This is the body of a bench soldering station; everything else is fixed to it. Positions are from the middle of its section, seen from the front, and from its front end.

- Both ends enter bezel skirts by 5 mm. Inside they measure 97 × 134 mm, with corner radii of 9.5 (top) and 4.5 mm (bottom) and a groove 2.8 mm deep in each side, 32 mm above the middle, with 20° flanks.
- Four M3 screws enter each end by 9.5 mm, at x ±43.8, y +60.2 and −61.8.
- A 1.65 kg transformer, 66 mm wide and high, stands on the floor on two M4 bolts at x +10, 36 and 130 mm from the front.
- A board 80 mm wide stands inside, from y −32.5 to +61.5.
- A tool rest takes two M3 screws in the left side at y +12.5, 65 and 81 mm from the front. Each is pulled with up to 45 N and enters 4.6 mm.
- Length 140 to 160 mm. Must conduct to earth.
- 50,000 a year.

Threads are needed at both ends and in one side, on a body of constant section, so I extrude it in aluminium 6063-T6 and saw it to 148 mm. That leaves 12 mm behind the transformer's frame.

The outside is 96 × 133 mm, 0.5 mm clear of the bezel skirts all round, and follows their grooves. Walls are 2 mm. Four screw ports run the full length in the corners. Each has a 1.3 mm slit toward the inside, so the die needs no separate core there. They are drilled and tapped 12 mm deep, and their inner edges clear the board by 0.8 mm.

A 2 mm wall would hold only four turns of an M3 thread. A land 10 mm wide therefore thickens the left wall to 5 mm where the rest's screws enter, and their ends stay inside it. The two transformer holes are plain, 4.5 mm across. The case is powder coated, with threads and earth points masked.

The model, in FreeCAD:

```python
"""Case."""

from math import cos, radians, tan

import FreeCAD as App
import Part
from FreeCAD import Vector

WIDTH, HEIGHT = 100, 137
TOP_R, BOTTOM_R = 11, 6
GROOVE_Y, GROOVE_APEX, GROOVE_FLANK, GROOVE_R, GROOVE_BLEND = 32, 4.5, 20, 27, 10
CORNERS = [(x, y) for x in (-43.8, 43.8) for y in (60.2, -61.8)]
M3_CORE = 2.5
M4_CLEAR = 4.5
CASE_INSET, CASE_WALL, CASE_LENGTH = 2, 2, 148
PORT_R, PORT_SLIT, PORT_THREAD = 3, 1.3, 12
LAND_W, LAND_T = 10, 5  # thicker wall for the cradle's screws
FOOT_H = 7
MID_Z = FOOT_H + HEIGHT / 2 - CASE_INSET
SHEET = 1
CASE_Y = SHEET
CRADLE_AT = Vector(-78, 25, 73)
MOUNT_Y = (41, 57)
MOUNT_Z = 13
BOLT_PITCH = 94
TRANSFORMER_X, TRANSFORMER_Y = 10, 84  # off centre, to balance the gun in its cradle
BOLTS_Y = [TRANSFORMER_Y + s * BOLT_PITCH / 2 for s in (-1, 1)]


def outline(inset):
    """Corners (x, y, radius) of the housing's section, so far inside the bezel's edge."""
    x, y, a = WIDTH / 2 - inset, HEIGHT / 2 - inset, radians(GROOVE_FLANK)
    deep = GROOVE_APEX + inset / cos(a) - inset
    half = deep / tan(a)
    right = [(x, -y, BOTTOM_R - inset), (x, GROOVE_Y - half, GROOVE_BLEND - inset), (x - deep, GROOVE_Y, GROOVE_R + inset),
             (x, GROOVE_Y + half, GROOVE_BLEND - inset), (x, y, TOP_R - inset)]
    return right + [(-x, y, r) for x, y, r in reversed(right)]


def rounded(corners):
    points = [Vector(x, y, -CASE_LENGTH) for x, y, r in corners]
    body = Part.Face(Part.makePolygon(points + points[:1])).extrude(Vector(0, 0, CASE_LENGTH))
    for x, y, r in corners:
        middle = Vector(x, y, -CASE_LENGTH / 2)
        edge = min(body.Edges, key=lambda e: e.CenterOfMass.distanceToPoint(middle))
        body = body.makeFillet(r, [edge])
    return body


def outward(body, x, y):
    """At a corner screw, x pointing into the corner."""
    angle = (0 if x > 0 else 180) + (45 if x * y > 0 else -45)
    return body.rotated(Vector(0, 0, 0), Vector(0, 0, 1), angle).translated(Vector(x, y, 0))


def case_body():
    outer = rounded(outline(CASE_INSET))
    body = outer.cut(rounded(outline(CASE_INSET + CASE_WALL)))

    # screw ports, open toward the inside
    end = Vector(0, 0, -CASE_LENGTH)
    port = Part.makeCylinder(PORT_R, CASE_LENGTH, end).fuse(
        Part.makeBox(PORT_R, 2 * PORT_R, CASE_LENGTH, end + Vector(0, -PORT_R, 0))
    ).removeSplitter()
    bore = Part.makeCylinder(M3_CORE / 2, CASE_LENGTH, end).fuse(
        Part.makeBox(2 * PORT_R, PORT_SLIT, CASE_LENGTH, end + Vector(-2 * PORT_R, -PORT_SLIT / 2, 0))
    ).removeSplitter()
    for x, y in CORNERS:
        body = body.fuse(outward(port, x, y)).cut(outward(bore, x, y)).removeSplitter()

    land = Part.makeBox(
        LAND_T, LAND_W, CASE_LENGTH,
        Vector(CASE_INSET - WIDTH / 2, CRADLE_AT.z + MOUNT_Z - MID_Z - LAND_W / 2, -CASE_LENGTH),
    )
    land = land.makeFillet(1, [e for e in land.Edges if e.BoundBox.ZLength > 1])
    return body.fuse(land).removeSplitter().common(outer)


def case_holes():
    """Mouth, direction, diameter and depth of each hole in the case; the M3 ones are tapped."""
    floor, side = FOOT_H - MID_Z, CASE_INSET - WIDTH / 2
    return ([((x, y, z), (0, 0, way), 3, PORT_THREAD) for x, y in CORNERS for z, way in ((0, -1), (-CASE_LENGTH, 1))]
            + [((side, CRADLE_AT.z + MOUNT_Z - MID_Z, CASE_Y - CRADLE_AT.y - y), (1, 0, 0), 3, LAND_T) for y in MOUNT_Y]
            + [((TRANSFORMER_X, floor, CASE_Y - y), (0, 1, 0), M4_CLEAR, CASE_WALL) for y in BOLTS_Y])


case = case_body()
for at, way, d, depth in case_holes():
    case = case.cut(Part.makeCylinder(d / 2, depth, Vector(*at), Vector(*way)))

result = case.removeSplitter()
Part.show(result)
```
